Four corner posts carry a robot arm above a cabinet, and this is the one to the right of the door, also used diagonally opposite: 200 a year, each with up to 950 N along it. It stands on a 6 mm steel pad, ends 662 mm higher, level with a 40 mm square steel rail at its back, which takes up the arm's load 138.5 mm behind the post's centre, and meets 30 mm rails on both sides at heights of 15 and 452 mm; a 3 mm steel plate braces its outer side from 467 mm up. M3 screws hold the front covers 4 mm outward of the post's centre line at heights of 15, 233.5, 452, 478 and 651; a liner on the outer side, 12.5 mm behind the front face, at 54, 233.5 and 415; and two door hinges on the inner side, 28 mm behind the front face, at 78, 106, 354 and 382.

Square steel tube, 40 x 40 x 3 mm and sawn to 662 mm, welds straight to the pad and the rails. It offers a flat face to everything that is screwed on.

The hinges set the width. Their screws sit 28 mm behind the front face, which on a 30 mm tube would be in the rounded corner; on 40 mm they land on the flat. The wall follows from the threads: 3 mm gives an M3 screw six pitches, so no inserts are needed. The load hardly counts, as 950 N on 434 mm² is about 2 MPa. Its lever of 138.5 mm along the rear rail bends the post with 132 N m at most, which on a section modulus of 4900 mm³ adds 27 MPa; mild steel yields at 235.

All twelve threads are made in a jig after the frame is welded, because welding would move holes made before. The same post serves the opposite corner, where the hinge and liner threads stay empty. That costs a few holes and saves a third kind of post.

The part in CadQuery (millimetres):

```python
"""Right tower post. hand: 1 to the right of the door, -1 to its left.

Drawn where it stands in the robot: its foot is at z = 338, its front faces -y and its outer side +x.
"""

import cadquery as cq

HALF_W = 300
SKIN = 1.5
IN_W = HALF_W - SKIN
BASE_TOP = 332
CABINET_TOP = 805
TOWER_X = 151
TUBE = 30
POST = 40
POST_WALL = 3
PAD_T = 6
CHEEK_T = 3
FRAME_Z = BASE_TOP + PAD_T
RAIL_Z = (FRAME_Z + TUBE / 2, CABINET_TOP - TUBE / 2)
POST_OUT = TOWER_X - CHEEK_T
POST_TOP = 1000
POST_X = POST_OUT - POST / 2
POST_Y = IN_W - POST / 2
POST_SCREW_X = 132
MID_SCREW_Z = 571.5
TOWER_SCREW_Z, LINER_SCREW_Z, LINER_SCREW_Y = (816, 989), (392, MID_SCREW_Z, 753), 286
HINGE_Z = (430, 706)


def tapped(body, plane, places, m, depth):
    """Metric coarse threads down the plane's -z at each place."""
    return body.copyWorkplane(plane).pushPoints(places).hole(m, depth)


def square_bar(size, radius):
    return (
        cq.Workplane("XY", origin=(hand * POST_X, -POST_Y, FRAME_Z))
        .rect(size, size)
        .extrude(POST_TOP - FRAME_Z)
        .edges("|Z")
        .fillet(radius)
    )


hand = 1

post = square_bar(POST, POST_WALL + 0.5).cut(square_bar(POST - 2 * POST_WALL, 0.5))

front = cq.Workplane("XZ", origin=(0, -IN_W, 0))
front_screws = [(hand * POST_SCREW_X, z) for z in (RAIL_Z[0], MID_SCREW_Z, RAIL_Z[1], *TOWER_SCREW_Z)]
post = tapped(post, front, front_screws, 3, POST_WALL)

if hand > 0:
    outer = cq.Workplane("YZ", origin=(POST_OUT, 0, 0))
    post = tapped(post, outer, [(-LINER_SCREW_Y, z) for z in LINER_SCREW_Z], 3, POST_WALL)

    inner = cq.Workplane("ZY", origin=(POST_OUT - POST, 0, 0))
    hinge_screws = [(z + v, 8 - POST_Y) for z in HINGE_Z for v in (14, -14)]
    post = tapped(post, inner, hinge_screws, 3, POST_WALL)

result = post
```
